This part joins a reducer deep inside a robot's elbow to the forearm in front of it, and turns ±155°. Distances run forward from the reducer's output face.

- Reducer: Ø74 centring seat, ten M5 threads on Ø84 at 36° steps from 18° above the horizontal, 6 mm dowel at radius 42, on the horizontal, at the right as seen from the forearm.
- Elbow: Ø108 tunnel; ball bearing 100 × 125 × 13 from 58 to 71; shaft seal for Ø100 from 72 to 84; end face at 84.
- Forearm: rear face at 99, Ø74 centring seat, M6 screws on Ø88 at 36° steps from the horizontal, without the two nearest the top; 6 mm dowel at radius 60, at the top. Both dowels stand out 8 mm.
- A Ø63 tube is bonded in the middle.
- At zero a 4 mm key drops in at the top, at radius 78 to 84.
- Loads: 610 N m bending, 110 N m torque.
- Grease behind the seal. 200 a year.

A thick sleeve of 6061-T6 is light and stiff enough. It is turned, with journal, rear pilot and bore in one chucking, and hard-anodised with its seats, slots and threads masked. On the journal the mask ends at 72, in front of the bearing, since the seal's lip would wear a groove in bare aluminium. From there to 86 a 0.05 coat, half of which grows outward, makes it Ø100.06, which the lip takes; this track is then polished.

Ten wells of Ø9 run in from the front and leave the M5 screws a 25 mm grip. They also weaken the sleeve most: 610,000 × 49.5 / 3.4 × 10⁶ = 9 MPa.

The journal is turned to Ø100.01 only from 57 to 86, under bearing and seal. Behind it the sleeve is 1 mm smaller, so it slips through the bearing until the last stretch. At the front a Ø160 ring, 13 thick, gives the forearm a broad face, 2 mm clear of the elbow. Eight M6 threads are 13 deep there.

Pilots of Ø73.96 centre both ends. The dowels then only set the angle, so each stands in a short radial slot and can't fight its pilot. A 4 mm slot in the ring takes the zero key.

The part in build123d (millimetres):

```python
"""J4 hub, on the robot's fourth axis. z = 0 is the reducer's output face, +z runs forward and +y is up.
J4_BACK, FORE_BACK and FORE_FLOOR are places on the robot's own y, which runs backward; the output face is at -144 there."""

import math
from typing import NamedTuple
from build123d import *

PITCH = {2: 0.4, 3: 0.5, 4: 0.7, 5: 0.8, 6: 1, 8: 1.25, 10: 1.5, 12: 1.75, 16: 1.5}  # coarse threads, but M16 is a fine one
TAP_DRILL = {2: 1.6, 3: 2.5, 4: 3.3, 5: 4.2, 6: 5, 8: 6.8, 10: 8.5, 12: 10.2, 16: 14.5}
CLEAR = {2: 2.4, 3: 3.4, 4: 4.5, 5: 5.5, 6: 6.6, 8: 9, 10: 11, 12: 13.5}
POINT = 140  # drills' point angle
FIT, SLIP, PRESS = 0.04, 0.02, 0.01  # a spigot is this much under its seat; a shaft under its hubs and rings; a pressed ring is this tight
DOWEL_FLOAT = 0.5  # a dowel's slot lets it stand this far in or out


class Holes(NamedTuple):
    """Like holes that go into a face. kind: "drill", "tap" (d is the thread), "ream" or "flat" (a counterbore)."""
    face: Plane
    at: list
    d: float
    depth: float
    kind: str = "drill"
    through: bool = False

    @property
    def drilled(self):
        """How deep the drill's full diameter goes."""
        return self.depth + (0 if self.through else {"tap": 3 * PITCH.get(self.d, 0), "ream": 2}.get(self.kind, 0))

    def places(self, lift=0):
        return [Location(self.face) * Pos(u, v, lift) for u, v in self.at]


MARK_WIDE = 4


class Mark(NamedTuple):
    """A slot between two points of a face. A zero slot is milled with the joint's seat; at zero, one key drops into the slots of both links."""
    face: Plane
    path: list
    depth: float
    wide: float = MARK_WIDE


def end(y, way, x=0, z=0):
    """A face that looks along y; on it, u is -way * x and v is z."""
    return Plane((x, y, z), x_dir=(-way, 0, 0), z_dir=(0, way, 0))


def level(z, way=1, x=0, y=0):
    """A face that looks up or down; on it, u is x and v is way * y."""
    return Plane((x, y, z), x_dir=(1, 0, 0), z_dir=(0, 0, way))


def polar(r, angle):
    return r * math.cos(math.radians(angle)), r * math.sin(math.radians(angle))


def ring(pcd, count, first=0):
    return [polar(pcd / 2, first + 360 * k / count) for k in range(count)]


def outline(points, on=Plane.XY):
    """A sketch through points (u, v), or (u, v, radius) for a rounded corner."""
    with BuildSketch() as sketch:
        with BuildLine():
            Polyline(*[p[:2] for p in points], close=True)
        make_face()
        for p in points:
            if len(p) > 2:
                fillet(sketch.vertices().sort_by_distance((p[0], p[1], 0))[0], p[2])
    flat = sketch.face()
    return on * (flat if flat.normal_at().Z > 0 else -flat)


def turned(profile, on=Plane.XY, mode=Mode.ADD):
    """Revolves a profile (r, z) about the face's normal."""
    return revolve(outline(profile, Plane(on.origin, on.x_dir, -on.y_dir)), Axis(on.origin, on.z_dir), mode=mode)


def drill(*patterns):
    for h in patterns:
        r = (TAP_DRILL[h.d] if h.kind == "tap" else h.d - 0.2 * (h.kind == "ream")) / 2
        tip = 0 if h.through or h.kind == "flat" else r / math.tan(math.radians(POINT / 2))
        below = [(0, -h.drilled - tip), (r, -h.drilled), (r, -h.depth)] if h.drilled > h.depth else [(0, -h.depth - tip)]
        tool = Solid.revolve(outline([*below, (h.d / 2, -h.depth), (h.d / 2, 0), (0, 0)], Plane.XZ), 360, Axis.Z)
        add([place * tool for place in h.places()], mode=Mode.SUBTRACT)


def slot_outline(mark):
    (u0, v0), (u1, v1) = mark.path
    return mark.face * slot(math.dist(*mark.path), mark.wide, (u0 + u1) / 2, (v0 + v1) / 2, math.degrees(math.atan2(v1 - v0, u1 - u0)))


def slots(*marks):
    for m in marks:
        extrude(slot_outline(m), m.depth, dir=-m.face.z_dir, mode=Mode.SUBTRACT)


def reamed(face, at, d, depth, through=False):
    return Holes(face, at, d, depth, "ream", through)


def dowel_slot(face, at, d, depth):
    """A dowel beside a pilot only sets the angle, so it stands in a slot that points at the axis."""
    r, angle = math.hypot(*at), math.degrees(math.atan2(at[1], at[0]))
    return Mark(face, [polar(r + way * DOWEL_FLOAT, angle) for way in (-1, 1)], depth, d + SLIP)


def tapped(face, at, thread, depth, through=False):
    return Holes(face, at, thread, depth, "tap", through)


def passing(face, at, thread, depth):
    return Holes(face, at, CLEAR[thread], depth, "drill", True)


class Reducer(NamedTuple):
    """A cycloidal or strain-wave unit with its own output bearing."""
    flange_d: int
    flange: int
    spigot_d: int
    spigot: int
    nose_d: int  # the case, in front of its flange
    nose: int
    output_d: int
    output: int
    bolts: list
    screw: int
    output_bolts: list
    output_screw: int
    dowel: tuple


J4_UNIT = Reducer(134, 12, 114, 0, 114, 40, 96, 54, ring(124, 12, 15), 5, ring(84, 10, 18), 5, (42, 0))  # large bore
DOWEL_D, DOWEL_LENGTH = 6, 16
J4_BACK = -90
BEARING4 = (100, 125, 13)
FORE_BACK = -243
FORE_WALL = 8
FORE_FLOOR = -262
MOTOR_BAY = (-278, -460, 49, 93, 72)  # y from, y to, z from, z to, half width
FORE_REAR = end(FORE_BACK, 1)
TUBE4_D = 63
FORE_PILOT = (74, 3)
FORE_BOLTS = passing(FORE_REAR, [p for p in ring(88, 10) if p[1] < MOTOR_BAY[2] - FORE_WALL], 6, FORE_BACK - FORE_FLOOR)  # the bay's floor leaves no room for the top two
FORE_DOWEL = reamed(FORE_REAR, [(0, 60)], DOWEL_D, DOWEL_LENGTH / 2)
HUB4_BACK = J4_BACK - J4_UNIT.output
HUB4_LONG, HUB4_RING, HUB4_GRIP = HUB4_BACK - FORE_BACK, (160, 13), 25
HUB4_R, HUB4_RELIEF = (BEARING4[0] + PRESS) / 2, 57  # the journal; behind it the hub is relieved, so that the bearing slips on
HUB4 = [(TUBE4_D / 2 + 0.05, -FORE_PILOT[1]), (FORE_PILOT[0] / 2 - FIT / 2, -FORE_PILOT[1]), (FORE_PILOT[0] / 2 - FIT / 2, 0), (HUB4_R - 1, 0), (HUB4_R - 0.5, 1), (HUB4_R - 0.5, HUB4_RELIEF - 2), (HUB4_R, HUB4_RELIEF), (HUB4_R, HUB4_LONG - HUB4_RING[1]), (HUB4_RING[0] / 2, HUB4_LONG - HUB4_RING[1]),
        (HUB4_RING[0] / 2, HUB4_LONG - 1), (HUB4_RING[0] / 2 - 1, HUB4_LONG), (FORE_PILOT[0] / 2 - FIT / 2, HUB4_LONG), (FORE_PILOT[0] / 2 - FIT / 2, HUB4_LONG + FORE_PILOT[1]), (TUBE4_D / 2 + 0.05, HUB4_LONG + FORE_PILOT[1])]
HUB4_WELLS = Holes(level(HUB4_LONG), J4_UNIT.output_bolts, 9, HUB4_LONG - HUB4_GRIP, "flat")
HUB4_HOLES = passing(level(0, -1), J4_UNIT.output_bolts, J4_UNIT.output_screw, HUB4_GRIP)
HUB4_TAPS = tapped(level(HUB4_LONG), FORE_BOLTS.at, 6, 13)
HUB4_DOWEL = dowel_slot(level(0, -1), (J4_UNIT.dowel[0], -J4_UNIT.dowel[1]), DOWEL_D, DOWEL_LENGTH / 2 + 1)
HUB4_FORE_DOWEL = dowel_slot(level(HUB4_LONG), FORE_DOWEL.at[0], DOWEL_D, HUB4_DOWEL.depth)
HUB4_MARK = Mark(level(HUB4_LONG), [(0, HUB4_RING[0] / 2 - 2), (0, HUB4_RING[0] / 2 + 4)], HUB4_RING[1])


def round_piece(profile, *patterns, marks=()):
    with BuildPart() as piece:
        turned(profile)
        drill(*patterns)
        slots(*marks)
    return piece.part


def slot(length, wide, u, v, angle=0):
    with BuildSketch() as sketch:
        with Locations((u, v)):
            SlotCenterToCenter(length, wide, rotation=angle)
    return sketch.face()


result = round_piece(HUB4, HUB4_WELLS, HUB4_HOLES, HUB4_TAPS, marks=[HUB4_MARK, HUB4_DOWEL, HUB4_FORE_DOWEL])
```
